We need a piece that holds a small gearmotor down on a flat plate in a classroom robot. Each robot has two motors, so 2,000 a year.

The motor lies on one of its flats, its axis 5 mm above the plate. Measured back from the gearbox's output face:
- Gearbox: open brass plates 12 wide, 10 high and 0.8 thick, starting at 0, 5.2 and 8.2 mm. Between the two rear plates turns a gear that reaches 4.45 mm above the axis and 5.4 mm to one side.
- Can: from 9 to 22.8 mm, 12 mm round with flats 10 mm apart. Cans vary slightly.

The plate is 1.2 mm thick. At 13.5 mm behind the face it has 2.2 mm holes for M2 screws 9.3 mm either side of the axis, and 1.5 mm holes 12.2 mm either side. Another board lies 15 mm above the plate.

The motor must stay square and not rattle. It reacts up to 0.032 N·m, and the wheel pushes it along its axis with up to 1.2 N either way.

A saddle dropped over the can holds it against the plate. At 2,000 a year I mould it in ABS, with the opening downward so that a plain core forms the channel.

A channel that is tight on every can is not realistic, so it clears the motor by 0.1 mm. Four narrow ribs press on the can's round shoulders and are flattened by 0.15 mm, which centres it and holds it down. Another rib drops between the two rear gearbox plates with 0.15 mm each side and takes the axial push. It reaches only 0.35 mm in from their edges, which leaves 0.2 mm to the gear.

The feet seat on the plate, so tightening does not bend the saddle. Each lug has a pocket for an M2 nut, on a 2 mm floor. At 0.05 N·m a screw pulls about 0.05/(0.2 × 0.002) = 125 N, or 15 MPa under a lightly chamfered nut and about 33 on the smallest bearing face that the standard allows. That is close to what ABS stands, so the torque must not be exceeded.

Two 1.35 mm pegs, 24.4 mm apart, limit the twist to 0.35°. The roof is 1.1 mm thick, the side walls just under 1 mm.

The model, in build123d:

```python
"""Motor bracket. A saddle over the motor can. Its feet seat on the plate, where two pegs set it square; its screws take 0.05 N m.

The origin lies on the plate's top under the motor's axis, 11.9 mm behind the gearbox's output face, and x points to that face.
FACE_X and BRACKET_X are the places of that face and of the origin, counted from the robot's middle.
"""

import math
from build123d import *

MOTOR_W, MOTOR_H = 12, 10  # N20 gearmotor section
M2_CLEAR = 2.2
FACE_X = 33.2
PLATE_T, MID_PLATE, GEARBOX_L = 0.8, 5.2, 9
BRACKET_X, BRACKET_L, BRACKET_W, BRACKET_H, BRACKET_EDGE = 21.3, 12.8, 14.2, 11.2, 0.3
CHANNEL_PLAY = 0.1  # beside and over the largest motor
BRACKET_RIB, RIB_PLAY = 0.45, 0.15
GRIP_PITCH, GRIP_ANGLE, GRIP_CRUSH = 6, 40, 0.15  # crush ribs on the can's shoulders, and how far the can flattens them
GRIP_LAND, GRIP_ROOT, GRIP_DEPTH = 0.2, 1, 2.2
LUG_X, LUG_Y, LUG_D, LUG_H = -1.6, 9.3, 7.8, 3.5
PEG_Y = 12.2
PEG_D = 1.35
PEG_L = 1
NUT_AF, NUT_SEAT = 4.15, 2
DRAFT, SHUT_OFF = 1, 2.5
TOP = (Align.CENTER, Align.CENTER, Align.MAX)


def both_sides(half):
    return half + [(-x, y) for x, y in reversed(half)]


def hexagon(across_flats):
    return RegularPolygon(across_flats / 2, 6, major_radius=False)


def bracket_body():
    """The saddle before its channel is cut. Its ends lean more than its sides, since the mould shuts off there."""
    with BuildPart() as body:
        with BuildSketch():
            Rectangle(BRACKET_L, BRACKET_W)
        extrude(amount=BRACKET_H, taper=DRAFT / 2)
        with BuildSketch(Plane.XZ):
            Trapezoid(BRACKET_L, BRACKET_H, 90 - SHUT_OFF, align=(Align.CENTER, Align.MIN))
        extrude(amount=BRACKET_W, both=True, mode=Mode.INTERSECT)
        fillet(body.edges().filter_by(lambda e: e.center().Z > 1), BRACKET_EDGE)
    return body.part


def bracket_channel():
    """The motor's room. A rib drops between two gearbox plates and takes the wheel's side thrust.
    Four crush ribs across the corners centre the can and hold it down; they push toward the corners, so roof and walls are pulled and hardly bent."""
    rib_from = FACE_X - BRACKET_X - GEARBOX_L + PLATE_T + RIB_PLAY
    rib_to = FACE_X - BRACKET_X - MID_PLATE - PLATE_T - RIB_PLAY
    with BuildPart(mode=Mode.PRIVATE) as channel:
        for start, end, rib in ((-BRACKET_L, rib_from, 0), (rib_from, rib_to, BRACKET_RIB), (rib_to, BRACKET_L, 0)):
            play = CHANNEL_PLAY - rib
            with BuildSketch(Plane.YZ.offset(start)) as room:
                foot = MOTOR_W + 2 * play + MOTOR_H * math.tan(math.radians(DRAFT / 2))
                Trapezoid(foot, MOTOR_H + play, 90 - DRAFT / 2, align=(Align.CENTER, Align.MIN))
                fillet(room.vertices().group_by(Axis.Y)[-1], 0.5)
            extrude(room.sketch, end - start)
        for angle in (GRIP_ANGLE, 180 - GRIP_ANGLE):
            with BuildSketch(Plane(Location((LUG_X, 0, MOTOR_H / 2), (angle, 0, 0)))) as ribs:
                with Locations((0, MOTOR_W / 2 - GRIP_CRUSH)), GridLocations(GRIP_PITCH, 0, 2, 1):
                    Polygon(*both_sides([(GRIP_LAND / 2, 0), (GRIP_ROOT / 2, GRIP_DEPTH)]), align=None)
            extrude(ribs.sketch, MOTOR_W / 2, both=True, mode=Mode.SUBTRACT)
    return channel.part


with BuildPart() as bracket:
    with BuildSketch():
        with Locations((LUG_X, 0)):
            SlotCenterToCenter(2 * LUG_Y, LUG_D, rotation=90)
    extrude(amount=LUG_H, taper=DRAFT)
    fillet(bracket.edges().group_by(Axis.Z)[-1], BRACKET_EDGE)
    add(bracket_body())
    fillet(bracket.edges(Select.NEW).filter_by(lambda e: e.center().Z > 1), BRACKET_EDGE)
    add(bracket_channel(), mode=Mode.SUBTRACT)
    with BuildSketch(Plane.XY.offset(NUT_SEAT)):
        with Locations((LUG_X, LUG_Y), (LUG_X, -LUG_Y)):
            hexagon(NUT_AF)
    extrude(amount=LUG_H, mode=Mode.SUBTRACT)
    with Locations((LUG_X, LUG_Y), (LUG_X, -LUG_Y)):
        Hole(M2_CLEAR / 2)
    with Locations((LUG_X, PEG_Y), (LUG_X, -PEG_Y)):
        Cylinder(PEG_D / 2, PEG_L, align=TOP)
    chamfer(bracket.edges().group_by(Axis.Z)[0], 0.3)

result = bracket.part
```
